At the front of a brush mower, two long horizontal tubes and a thin cover sheet push tall growth over. Midway along their 839 mm span they need a tie, so that they share the load.

Seen from the side, with the lower tube's axis as datum:
- The upper tube's axis is 142 mm above. Both tubes are 25.4 mm across.
- The sheet's rear face is 12.7 mm ahead of both axes, touching the tubes.
- A push of up to 1,500 N may land on the sheet midway between the tubes.
- Nothing may stand in front of the sheet, where stems would catch.

The tie is permanent, stays outdoors, and is needed 300 times a year.

The rib acts as a short beam from tube to tube, loaded through the sheet. A flat plate on edge suits that, cut by laser from 4.76 mm S235 and welded.

Its front edge touches the sheet's rear face between the tubes, so a push there goes straight into the plate and the sheet doesn't dish. Well to either side of the rib the sheet has no such backing, and a hard push can still bend it. Round recesses of the tubes' own radius seat it at both ends. It reaches round the back of each tube as far as the axis, which gives the weld a quarter turn and locates the part fore and aft and in height without a fixture. It can still slide along the tubes, so mid-span is marked on them before welding.

Behind the axes it extends 22.7 mm, so it is 35.4 mm deep at mid-height. With 1,500 N in the middle of 142 mm the moment is 53 N m, and the stress 54 MPa. The two rear corners are rounded to 3 mm.

CAD program (build123d, mm):

```python
"""Push rib. Ties both tubes and the sheet together in the middle; the origin is the lower tube."""

from build123d import *

T5 = 4.76
BAR_GAP = 142
BAR_D = 25.4


def outline(*corners):
    """A face through corners (x, y) or (x, y, radius)."""
    with BuildSketch() as sketch:
        Polygon(*[c[:2] for c in corners], align=None)
        for x, y, radius in [c for c in corners if len(c) == 3]:
            fillet(sketch.vertices().sort_by_distance((x, y, 0))[0], radius)
    return sketch.sketch


r = BAR_D / 2
with BuildPart() as rib:
    with BuildSketch():
        add(outline((-r - 10, 0, 3), (0, 0), (0, r), (r, r), (r, BAR_GAP - r), (0, BAR_GAP - r), (0, BAR_GAP), (-r - 10, BAR_GAP, 3)))
        with Locations((0, 0), (0, BAR_GAP)):
            Circle(r, mode=Mode.SUBTRACT)
    extrude(amount=T5)

result = rib.part
```
